This piece closes one end of an air-driven rubber segment and joins it to the next station. Datum: the joint face and the bore axis.

At the joint face it meets a 118 mm square plate with M5 threads on a 102 mm square. A keyed disc, 95.9 mm in diameter with a 25.9 mm wide tongue out to the rear, reaches 6 mm into your side. It presses the lip of an inner tube: 61 mm outside, 1.5 mm thick, lip radius 36 mm, with a bead 3 mm wide and 1.2 mm high behind the lip's rim.

A clamp ring seats 10 mm behind the datum. Its bore is 93 mm, its register 99 mm, its shoulder 5.4 mm deep, and it has M4 threads at ±37.5 mm both ways. It holds a muscle with a 1.6 mm wall, 93 mm outside, and a rim 97 mm across and 4 mm thick.

Loads: 60 kPa inside, 280 N axial pull. 30 a year.

Two rubber parts must seal on one piece, so most of its surfaces are round. I turn it from 6061, then mill the square, the key slot and the holes.

Toward the muscle, a spigot of 90.4 mm leaves 1.3 mm inside the clamp ring and squeezes the 1.6 mm wall by a fifth. Its end tapers to 88.8 mm so that it can be drawn in. A register of 98.9 mm, 2 mm high, centres the ring and leaves 3.4 mm for the 4 mm rim. Metal meets metal, so the screws cannot overdo the squeeze.

Toward the joint, a 96 mm recess 6 mm deep takes the disc, and a 26 mm slot takes its tongue, which also sets the angle. The lip's seat lies 1.15 mm deeper, with a groove for the bead.

The M4 heads sit in counterbores 4.5 mm deep, below the joint face. Anodising is masked at joint faces and screw seats to keep an earth path.

CAD program (build123d, mm):

```python
"""Plain flange. The left end of a segment, which takes the keyed disc; +x is the rear."""

from math import cos, radians, sin
from build123d import *

CLEAR = {3: 3.4, 4: 4.5, 5: 5.5}
COUNTERBORE = {3: 6.5, 4: 8, 5: 9.5}
LEAD_IN = 0.5
BORE = 58
PLATE, PLATE_T, PLATE_R = 118, 10, 2
EDGE_STEP, EDGE_STEP_AT, EDGE_STEP_R = 1.5, 30, 9  # both upright edges step in toward the top
CORNER_SCREWS = [(x, y) for x in (-51, 51) for y in (-51, 51)]
RING_SCREWS = [(x, y) for x in (-37.5, 37.5) for y in (-37.5, 37.5)]
RING_SCREW_SEAT = 4.5
RECESS_D = 96
PLAIN_RECESS = 6
KEY_W, KEY_R, PILOT_PLAY = 26, 4.5, 0.1  # the pilot's tongue clocks both flanges
LIP_R, LIP_GAP, BEAD_W, BEAD_H = 36, 1.15, 3, 1.2  # seat of the inner tube's lip
THROAT_EDGE, THROAT_END, FLARE_R = 1.5, 12, 34
SPIGOT_R, SPIGOT_LAND, SPIGOT_TIP_R, SPIGOT_END, SPIGOT_EDGE = 45.2, 20, 44.4, 25, 1.5
RING_PILOT_D, RING_PILOT_H = 99, 2  # centres the clamp ring
PILOT_TOP = PLATE_T + RING_PILOT_H
TUBE_WALL = 1.5
DOWN = (Align.CENTER, Align.CENTER, Align.MAX)


def hole(d, depth):
    """A flat-bottomed hole down from each current location."""
    Cylinder(d / 2, depth, align=DOWN, mode=Mode.SUBTRACT)


def counterbored(m, seat, depth):
    hole(COUNTERBORE[m], seat)
    hole(CLEAR[m], depth)


def facing(point, normal):
    return Location(Plane(point, z_dir=normal))


def section(*corners):
    """Half a turned section in the XZ plane from (r, z) or (r, z, fillet) corners."""
    with BuildSketch() as s:
        Polygon(*[c[:2] for c in corners], align=None)
        for r, z, radius in (c for c in corners if len(c) == 3):
            fillet(s.vertices().sort_by_distance((r, z, 0))[0], radius)
    return Plane.XZ * s.sketch.face()


def outline(*corners):
    """A flat outline from (x, y) or (x, y, fillet) corners."""
    face = Plane.XZ.location.inverse() * section(*corners)
    return face if face.normal_at().Z > 0 else -face


def inside_corners(face):
    """The vertices at which an outline turns into itself."""
    near = lambda v: sum(face.is_inside((v.X + 0.2 * cos(radians(a)), v.Y + 0.2 * sin(radians(a)), 0)) for a in range(3, 360, 10))
    return [v for v in face.outer_wire().vertices() if near(v) > 19]


def keyed_pilot(reach, play=0.0, side=1):
    """The round pilot between two flanges, with its tongue toward the rear."""
    with BuildSketch() as s:
        Circle((RECESS_D - play) / 2)
        with Locations((side * reach / 2, 0)):
            Rectangle(reach, KEY_W - play)
        fillet(inside_corners(s.face()), KEY_R + play / 2)
    return s.face()


def flange_section(recess, rim):
    seat, throat, pilot = recess + LIP_GAP, BORE / 2 + TUBE_WALL, (RING_PILOT_D - PILOT_PLAY) / 2
    return section((rim, 0), (rim, PLATE_T), (pilot, PLATE_T), (pilot, PILOT_TOP - LEAD_IN), (pilot - LEAD_IN, PILOT_TOP), (SPIGOT_R, PILOT_TOP),
                   (SPIGOT_R, SPIGOT_LAND), (SPIGOT_TIP_R, SPIGOT_END, SPIGOT_EDGE), (FLARE_R, SPIGOT_END, SPIGOT_EDGE), (throat, THROAT_END), (throat, seat, THROAT_EDGE),
                   (LIP_R, seat), (LIP_R, recess), (RECESS_D / 2, recess), (RECESS_D / 2, LEAD_IN), (RECESS_D / 2 + LEAD_IN, 0))


def flange_outline():
    h = PLATE / 2
    side = [(h, -h, PLATE_R), (h, EDGE_STEP_AT, PLATE_R), (h - EDGE_STEP, EDGE_STEP_AT + 2 * EDGE_STEP, EDGE_STEP_R), (h - EDGE_STEP, h, PLATE_R)]
    return outline(*side, *[(-x, y, radius) for x, y, radius in side[::-1]])


def flange_body(recess, rear):
    with BuildPart() as p:
        revolve(flange_section(recess, PLATE), Axis.Z)
        extrude(flange_outline(), SPIGOT_END, mode=Mode.INTERSECT)
        extrude(keyed_pilot(PLATE, side=rear), recess, dir=(0, 0, 1), mode=Mode.SUBTRACT)
        with BuildSketch(Plane.XY.offset(recess + LIP_GAP)):
            Circle(LIP_R)
            Circle(LIP_R - BEAD_W, mode=Mode.SUBTRACT)
        extrude(amount=BEAD_H, mode=Mode.SUBTRACT)
        with Locations(*[facing((x, y, 0), (0, 0, -1)) for x, y in RING_SCREWS]):
            counterbored(4, RING_SCREW_SEAT, PLATE_T)
    return p.part


with BuildPart() as p:
    add(flange_body(PLAIN_RECESS, 1))
    with Locations(*CORNER_SCREWS):
        Hole(CLEAR[5] / 2)

result = p.part
```
